A small robot has two rocker switches at its lower back, one above the other, and needs a piece to hold them; four robots are built a year. Take as datum the midpoint between two M2.5 threads, 16 mm apart, in the rear edge of a 6 mm base plate: the battery door begins 15 mm to one side, the torso wall stands 21 mm to the other, and a computer board ends the room 40 mm above. Each switch snaps into a cut-out of 19.2 by 13 mm in 1.5 mm sheet, has a frame of 21 by 15 mm, and is pressed with up to 10 N.

A flat plate is enough, because the threads already face the way the switches do. It is laser cut from 1.52 mm 5052 sheet, the thickness that the switches' snaps need, and has no fold.

The cut-outs sit 13.5 and 29.5 mm above the screws. That spacing of 16 mm leaves 1 mm between the two frames, and the plate ends at 39 mm, 1 mm under the computer. Its width of 26 mm leaves 2.5 mm beside each frame and keeps clear of door and wall.

The weakest place is beside the lower cut-out, where two strips of 3.4 mm remain. 10 N on the upper switch acts 22.5 mm above the cut-out's lower edge and gives 225 N mm, or 86 MPa in the strips. The sheet yields at about 193 MPa. Corners are rounded by 2 mm.

The model, in CadQuery:

```python
"""Switch panel. z is up and y points out of the robot's back; the midpoint between the two threads lies at x = 31, y = 0, z = 39, and the face at y = 0 lies on the base plate's edge."""

import cadquery as cq

PANEL_T = 1.52  # 5052 sheet of panels and brackets
M25_CLEAR = 2.7
PELVIS_Z, PELVIS_T = 36, 6
SWITCH_X, SWITCH_Z, SWITCH_CUT = 31, (52.5, 68.5), (19.2, 13)  # main switch, and servo switch above it
SWITCH_PANEL_W = 26
SWITCH_SCREW_X = 8
BACK_LOW = 78

PELVIS_MID = PELVIS_Z + PELVIS_T / 2
SWITCH_SCREWS = [(SWITCH_X + s * SWITCH_SCREW_X, PELVIS_MID) for s in (1, -1)]
PANEL_LOW = PELVIS_Z - 1.5

panel = (
    cq.Workplane("XZ")
    .moveTo(SWITCH_X, (PANEL_LOW + BACK_LOW) / 2)
    .rect(SWITCH_PANEL_W, BACK_LOW - PANEL_LOW)
    .extrude(-PANEL_T)
    .edges("|Y")
    .fillet(2)
    .pushPoints(SWITCH_SCREWS)
    .circle(M25_CLEAR / 2)
    .cutBlind(-PANEL_T)
    .pushPoints([(SWITCH_X, z) for z in SWITCH_Z])
    .rect(*SWITCH_CUT)
    .cutBlind(-PANEL_T)
)

result = panel
```
